- Job: carries three charging contacts on the rear wall of an outdoor robot and insulates them from the wall and from each other. A dock presses on them from behind.
- Datum: centre of the contact group, on the wall's outer face.
- Contacts: three metal strips with round ends, 120 × 12 × 3 mm, lying level at heights -20, 0 and +20. Each has two M3 screws 96 apart, bedded in sealant, with nuts behind.
- Wall: 2 mm sheet with an opening 112 × 56 for nuts and leads, and four M4 threads at ±71 across, ±27 up, whose screws get thread lock.
- Seal: 128 × 72 outside, 1.5 thick, stuck round the opening, to be pressed to 1 mm.
- Room: 90 to either side, 42 up, 45 down.
- Electrical: 48 V, 5 A.
- Environment: rain and dust, IP55. A flat metal object laid across must not bridge the contacts.
- 100 a year.

The block has to insulate in the wet and hold three strips in line. Acetal does both, takes up little water and mills cleanly from plate, which suits 100 a year without a mould.

It is 160 × 72 × 15 mm. Each strip lies in a pocket 5 deep, so its face sits 2 mm below the surface and a flat object cannot touch two of them. The pockets are 13 wide on a 20 pitch, which leaves 7 mm ribs of acetal between them.

The back is relieved by 1 mm over a width of 129. The two ends stand on the wall as feet and the seal is pressed to exactly 1 mm, however hard the screws are turned. The four M4 screws pass through these feet, so they don't bend the block. Their heads sit in counterbores 9 wide and 5 deep, clear of the dock.

The seal cannot stop rain at the screws themselves: the six holes under the strips and the four M4 threads all lead through to the inside. The sealant shuts the first, the thread lock the second, so neither may be left out.

CAD program (build123d, mm):

```python
"""Charging block."""

from build123d import *

CLEAR = {3: 3.4, 4: 4.5, 5: 5.5, 6: 6.6, 8: 9}
CHARGE_BLOCK = (160, 72, 15)
STRIP = (120, 12, 3)
STRIP_PITCH = 20
STRIP_HOLES = 96
STRIP_SUNK = 5
CHARGE_SEAL = (128, 72)
PAD_GAP = 1
ON, UNDER = (Align.CENTER, Align.CENTER, Align.MIN), (Align.CENTER, Align.CENTER, Align.MAX)
CUT = Mode.SUBTRACT


def corners(length, width, z=0):
    return [Pos(a * length / 2, b * width / 2, z) for a in (-1, 1) for b in (-1, 1)]


def within(frames, places):
    return [frame * place for frame in frames for place in places]


def raised(places, by):
    return [place * Pos(0, 0, by) for place in places]


def slot(length, width, place):
    with BuildSketch(Plane(place)) as sketch:
        SlotOverall(length, width)
    return sketch.sketch


def drill(places, d, depth):
    with Locations(*places):
        Cylinder(d / 2, depth, align=UNDER, mode=CUT)


CHARGE_SCREWS = corners(CHARGE_BLOCK[0] - 18, CHARGE_BLOCK[1] - 18)
STRIPS = [Pos(0, k * STRIP_PITCH, CHARGE_BLOCK[2] - STRIP_SUNK) for k in (-1, 0, 1)]
STRIP_SCREWS = [Pos(s * STRIP_HOLES / 2, 0, STRIP[2]) for s in (-1, 1)]

with BuildPart() as block:
    Box(*CHARGE_BLOCK, align=ON)
    fillet(block.edges().filter_by(Axis.Z), 6)
    for place in STRIPS:
        extrude(slot(STRIP[0] + 1, STRIP[1] + 1, place), STRIP_SUNK, mode=CUT)
    drill(within(STRIPS, STRIP_SCREWS), CLEAR[3], CHARGE_BLOCK[2])
    drill(raised(CHARGE_SCREWS, CHARGE_BLOCK[2]), 5, CHARGE_BLOCK[2])
    drill(raised(CHARGE_SCREWS, CHARGE_BLOCK[2]), 9, STRIP_SUNK)
    Box(CHARGE_SEAL[0] + 1, CHARGE_BLOCK[1], PAD_GAP, align=ON, mode=CUT)

result = block.part
```
